Please design one pin that serves three joints in a grapple: both ends of the cylinder and the upper end of the link.

Take the joint's middle plane as datum. In all three, outer levers with 50 mm holes stand between 95 and 115 on each side. At the rod and the link there are also inner levers, between 41 and 61, and the eye's bush covers 36 mm each side of the middle. At the barrel there are no inner levers; its two bushes are centred at 54.

A locking plate, 10 mm thick with a 34.4 mm hole, lies on one outer face and is to be welded to the pin. The far end mustn't stand out. The bushes have a 50 mm bore once pressed in, are greased from the eyes and need 0.08 mm of running play.

Loads: link 450 kN, cylinder 191 kN. A dry bush may twist the pin with 1.7 kNm. 450 a year.

The link joint governs. Half the load, 225 kN, acts about 18 mm from the middle and is carried by an inner lever centred at 51: 7.4 kNm. On a 50 mm pin that is 608 MPa. It calls for 42CrMo4 in the quenched and tempered state, about 650 MPa yield, and the margin is small. At the barrel, 95.5 kN on a 51 mm arm gives 399 MPa.

The shank is 49.92 mm in diameter and 230 long, flush with both outer levers. It carries no cross hole, since grease comes through the eyes. The surface is induction-hardened and ground against wear.

One end steps down to a stub of 34 mm, 10 long, for the locking plate, with a 5 mm weld chamfer. Twisted by 1.7 kNm, that weld sees about 190 MPa. It is made warm and before hardening. The far end has a 1 mm lead-in.

CAD program (OpenSCAD, mm):

```openscad
// Lever pin. z = 0 is the stub's outer end; the joint's middle plane lies at z = 125.

$fn = 96;

LEAD_IN = 1;
RUN_PLAY = 0.08;  // off the shaft
LEVER_IN = 95;
LEVER_T = 20;
LEVER_OUT = LEVER_IN + LEVER_T;
PIN_D = 50;
FLAG_T = 10;
FLAG_BORE = 34;  // the pin's stub
FLAG_WELD = 5;   // its weld chamfer

// Half the section of a turned piece, from corners [diameter, z].
module half_section(corners) {
    polygon([for (c = corners) [c[0] / 2, c[1]]]);
}

// A pin that reaches half to each side of the middle plane. Its locking plate is
// welded in the stub's chamfer, on the outer side, and dressed flush.
module flag_pin_section(half) {
    shank = PIN_D - RUN_PLAY;
    end = FLAG_T + 2 * half;
    half_section([
        [0, 0],
        [FLAG_BORE - 2 * FLAG_WELD, 0],
        [FLAG_BORE, FLAG_WELD],
        [FLAG_BORE, FLAG_T],
        [shank, FLAG_T],
        [shank, end - LEAD_IN],
        [shank - 2, end],
        [0, end]
    ]);
}

rotate_extrude() flag_pin_section(LEVER_OUT);
```
